This is the upper cover of a camera drone's hub. Heights are from the ground, radii from the hub's upright axis. It is screwed to a 216 mm round plate whose top is at 402, by six M3 screws from below at radius 99, every 60° starting at 30°. The plate goes in from underneath. Six arms with 35 mm sleeves slide in from outside every 60° from 0°; their axes are 380.5 high at radius 92 and rise 2° outward. A 179 mm lid closes the top, its rim 425.5 high; two tongues at its front, reaching to radius 89, hook under the cover and pull up with about 30 N. A belly cover of radius 109.5 meets it below 359. It works outdoors in dry weather, and 100 are needed a year.

The cover carries little load but has six sloping openings, a hooked rim and inside bosses. At 100 a year that suits sintered PA12, painted gloss black, with no mould to pay for.

The skin is 2 mm thick and 250 mm across at its widest. It curls under to a 220 mm opening, which still passes the 216 mm plate. Each arm gets a collar with a 36 mm hole, 0.5 mm clear of the sleeve all round, blended into the skin by a 16 mm fillet that spreads a knock on the collar.

A 2 mm ledge runs inward to radius 86 under the lid's rim and gives the tongues 3 mm to hook under. Six 10 mm bosses stand on the plate, with 4 mm holes 7 deep for heat-set M3 inserts, since threads cut in nylon would wear.

The model, in CadQuery:

```python
"""Dome."""

import math
import cadquery as cq

ARM_ANGLES = (300, 0, 60, 120, 180, 240)
BAYS = (30, 90, 150, 210, 270, 330)  # between the arms
DIHEDRAL = 2
ARM_Z = 380.5  # the arm's axis in the middle of its clamp
SLEEVE_D = 35
CLAMP_R = 92
CLAMP_H = 19.5
HUB_TOP, HUB_WALL = 451, 2
HUB_ARCS = ((170, 37), (62, 70), (28, 160), (130, 180))
LID_R, SEAM, LEDGE_R, BELLY_R = 90, 0.5, 86, 110
COLLAR_D, COLLAR_R, COLLAR_FLARE, COLLAR_BLEND = 39.5, 130, (104, 30), 16
SHELL_SCREW_R = 99
SHELL_BOSS_D = 10
PLATE_T = 2
LOWER_Z, UPPER_Z = ARM_Z - CLAMP_H - PLATE_T, ARM_Z + CLAMP_H
FLOOR_Z = UPPER_Z + PLATE_T
YOKE_T = 8
YOKE_POST_H = 13
YOKE_Z = LOWER_Z - YOKE_POST_H - YOKE_T
TRAY_SIZE = (107, 138, 39)
TRAY_Z = YOKE_Z - TRAY_SIZE[2]


def polar(radius, angle):
    return radius * math.cos(math.radians(angle)), radius * math.sin(math.radians(angle))


def outline(points, plane="XZ"):
    """A closed wire through (u, v) points; a third number is the radius of the arc that ends there, positive when clockwise."""
    wire = cq.Workplane(plane).moveTo(*points[0])
    for p in points[1:]:
        wire = wire.radiusArc(p[:2], p[2]) if len(p) == 3 else wire.lineTo(*p)
    return wire.close()


def rods(places, d, z0, z1):
    """Upright cylinders."""
    return cq.Workplane("XY", origin=(0, 0, z0)).pushPoints(places).circle(d / 2).extrude(z1 - z0)


CENTRE = [(0, 0)]
DOME_HOLES = [polar(SHELL_SCREW_R, a) for a in BAYS]


def arm_frame(angle):
    """x runs out along the arm's axis from the middle of the hub."""
    return (
        cq.Location((0, 0, 0), (0, 0, 1), angle)
        * cq.Location((CLAMP_R, 0, ARM_Z))
        * cq.Location((0, 0, 0), (0, 1, 0), -DIHEDRAL)
        * cq.Location((-CLAMP_R, 0, 0))
    )


def on_arms(part):
    """A copy of the part on every arm."""
    return cq.Workplane("XY").newObject([part.val().moved(arm_frame(a)) for a in ARM_ANGLES])


def hub_line(inset, r_from):
    """The skin's section, inset below the outside, from a radius on the top round to the axis on the underside."""
    points, r, z, slope = [], 0, HUB_TOP, 0
    for radius, end in HUB_ARCS:
        s, c = math.sin(math.radians(slope)), math.cos(math.radians(slope))
        cr, cz, size = r - radius * s, z - radius * c, radius - inset
        if not points:
            points.append((r_from, cz + math.sqrt(size ** 2 - r_from ** 2)))
        s, c = math.sin(math.radians(end)), math.cos(math.radians(end))
        points.append((cr + size * s, cz + size * c, size))
        r, z, slope = cr + radius * s, cz + radius * c, end
    return [*points, (0, points[-1][1])]


def hub_body(inset):
    return outline(hub_line(inset, 0)).revolve(360, (0, 0, 0), (0, 1, 0))


LEDGE_Z = hub_line(HUB_WALL, LID_R)[0][1] - SEAM / 2

inner, outer = hub_body(HUB_WALL), hub_body(0)
flare_r, flare = COLLAR_FLARE
collar = outline(
    [
        (flare_r, 0),
        (flare_r, flare),
        (COLLAR_R - 1, COLLAR_D / 2, -42),
        (COLLAR_R, COLLAR_D / 2 - 1),
        (COLLAR_R, 0),
    ],
    "XY",
).revolve(360, (0, 0, 0), (1, 0, 0))

bosses = (
    rods(DOME_HOLES, SHELL_BOSS_D, FLOOR_Z, FLOOR_Z + 30)
    .intersect(hub_body(HUB_WALL / 2))
    .cut(rods(DOME_HOLES, 4, FLOOR_Z, FLOOR_Z + 7))  # for heat-set inserts
)

# ledge under the lid
ledge = outline(
    [
        (LEDGE_R, LEDGE_Z - HUB_WALL),
        (LEDGE_R, LEDGE_Z),
        (LID_R + 2, LEDGE_Z),
        (LID_R + 5, LEDGE_Z - HUB_WALL),
    ]
).revolve(360, (0, 0, 0), (0, 1, 0))

sleeve = (
    cq.Workplane("YZ", origin=(COLLAR_R - 10, 0, 0))
    .circle(SLEEVE_D / 2 + SEAM)
    .extrude(16, both=True)
)

dome = (
    outer.union(on_arms(collar))
    .edges("%BSPLINE")
    .fillet(COLLAR_BLEND)
    .cut(inner)
    .cut(rods(CENTRE, 2 * BELLY_R, TRAY_Z, LOWER_Z))  # the lower shell's seam lies underneath
    .union(ledge)
    .cut(rods(CENTRE, 2 * LID_R, LEDGE_Z, HUB_TOP + 1))
    .union(bosses)
    .cut(on_arms(sleeve))
)

result = dome
```
